A vacuum gripper lifts cartons of 10.4 kg from above, and needs a soft face that seals on cardboard with ribs and tape. It is bonded under a flat plate of 325 x 165 mm with 40 mm corner radii. The plate has 32 suction holes of 1.2 mm, eight along at 36 mm pitch and four across at 40 mm, centred on the plate. Six screw heads, 7.6 mm wide and 2.2 mm high, stand out of it at 0 and ±144 mm along and ±40 mm across. The vacuum is 0.3 bar. The face wears, so it must be simple to replace; 50 a year go into new machines.

Each suction hole gets its own cell, so that a leak under one doesn't empty the others. The cells are 26 mm wide and give 32 x 531 x 0.03 = 510 N, five times the carton's weight. Between them stay walls of 10 mm along and 14 mm across, and at least 8 mm at the rim, wide enough to bond and to seal.

The sheet is 12.7 mm thick. Pressed down by about 3.5 mm it closes over tape and ribs, and it still holds the carton well clear of the screw heads, which sit in 9 mm holes.

The outline stays 1 mm inside the plate's edge, so the foam doesn't catch on neighbouring cases. A laser cuts outline and holes in one go from flat sheet, and a worn pad is peeled off and replaced.

The model, in CadQuery:

```python
"""Gripper foam. The origin is the middle of the arm's tool flange, with z up and x along the plate:
the plate's middle is at x = 58, y = 0, and its underside, which carries the foam, at z = -115.46."""

import cadquery as cq

GRIPPER_L, GRIPPER_W, GRIPPER_R = 325, 165, 40
GRIPPER_X = 58  # the plate's middle from the origin
POST_H = 97
LID_T = 4.76
PLATE_T = 12.7
GASKET_GAP = 1
LID_Z = -POST_H - LID_T
PLATE_Z = LID_Z - GASKET_GAP - PLATE_T
FOAM_T = 12.7
FOAM_INSET = 1
CELL_D = 26
CELL_COLUMNS, CELL_ROWS, CELL_PITCH_X, CELL_PITCH_Y = 8, 4, 36, 40
PLATE_SCREW_X = 144

foam = (
    cq.Workplane("XY", origin=(GRIPPER_X, 0, PLATE_Z))
    .box(GRIPPER_L - 2 * FOAM_INSET, GRIPPER_W - 2 * FOAM_INSET, FOAM_T, centered=(True, True, False))
    .translate((0, 0, -FOAM_T))
    .edges("|Z")
    .fillet(GRIPPER_R - FOAM_INSET)
    .faces(">Z")
    .workplane(origin=(GRIPPER_X, 0, PLATE_Z))
    .rarray(CELL_PITCH_X, CELL_PITCH_Y, CELL_COLUMNS, CELL_ROWS)
    .hole(CELL_D)
    .faces(">Z")
    .workplane(origin=(GRIPPER_X, 0, PLATE_Z))
    .rarray(PLATE_SCREW_X, 2 * CELL_PITCH_Y, 3, 2)
    .hole(9)
)

result = foam
```
